In a welding fixture a horizontal steel tube, 25 mm across, needs a support straight under its clamp. Origin: the fixture plate's top, below the clamp's pad; x runs along the tube.

- The tube's axis is 42.5 mm above the plate. The tube must stay free to settle sideways, as frames vary by 1 mm.
- The clamp presses down with 0.8 kN.
- The plate has two 6 mm pins at x = ±15, standing 12 mm high, and M6 threads at x = ±33, used from above.
- A 3 mm shim lies under the support and is exchanged in steps of 0.1 mm.
- A block begins 55 mm away along the tube, and the clamp's stand 45 mm away to one side.
- Up to 350 A of welding current may pass from tube to plate.
- Spatter falls on everything.
- 120 a year.

Sideways freedom rules out a vee, so the tube lies on a flat top, 30 mm above the plate. With the shim in place the piece itself is 27 mm high.

It is cut from 20 mm S235 by laser and then milled round its outline, which makes the top and sole true. It stays bare, because the welding current goes through both faces.

The post is 45 mm long and supports the tube on both sides of the pad, so 0.8 kN goes straight down. A sole 82 mm long reaches past it on each side and carries the screws at ±33 mm. It is 15 mm thick there, and its ends stay 14 mm short of the neighbouring block. Radii of 4.5 mm join post and sole.

Two 6 mm holes from below fit the pins and go 12 mm deep, 3 mm more than the pins need above the shim. The rest returns to its place after each change of shim.

The model, in CadQuery:

```python
"""Low rest."""

import cadquery as cq

CLEAR = {3: 3.4, 4: 4.5, 5: 5.5, 6: 6.6, 8: 9, 10: 11, 12: 13.5, 16: 17.5}
PIN, PIN_L, PIN_IN = 6, 24, 12  # the plate's pins: diameter, length, and how deep they are pressed into it
TUBE_D = 25
NEST = (140, 200, 30)
FOOTREST_Z = NEST[2] + TUBE_D / 2
LOCATOR_W, LOCATOR_T, LOCATOR_R = 45, 20, 4.5
SHIM_T = 3
SOLE_END, SOLE_HEIGHT, SOLE_SCREW, SOLE_PIN = 41, 15, 33, 15

top = SHIM_T + SOLE_HEIGHT
post_top = FOOTREST_Z - TUBE_D / 2

# With y up, and the origin on the fixture plate under the pad.
result = (
    cq.Workplane("XY")
    .polyline([
        (-SOLE_END, SHIM_T),
        (SOLE_END, SHIM_T),
        (SOLE_END, top),
        (LOCATOR_W / 2, top),
        (LOCATOR_W / 2, post_top),
        (-LOCATOR_W / 2, post_top),
        (-LOCATOR_W / 2, top),
        (-SOLE_END, top),
    ])
    .close()
    .extrude(LOCATOR_T / 2, both=True)
    .edges("|Z")
    .edges(cq.selectors.BoxSelector((-LOCATOR_W / 2 - 1, top - 1, -1), (LOCATOR_W / 2 + 1, top + 1, 1)))
    .fillet(LOCATOR_R)
    # screws and pins, bored up from the plate
    .copyWorkplane(cq.Workplane("XZ"))
    .pushPoints([(-SOLE_SCREW, 0), (SOLE_SCREW, 0)])
    .hole(CLEAR[6])
    .copyWorkplane(cq.Workplane("XZ"))
    .pushPoints([(-SOLE_PIN, 0), (SOLE_PIN, 0)])
    .hole(PIN, PIN_L - PIN_IN + 3)
)
```
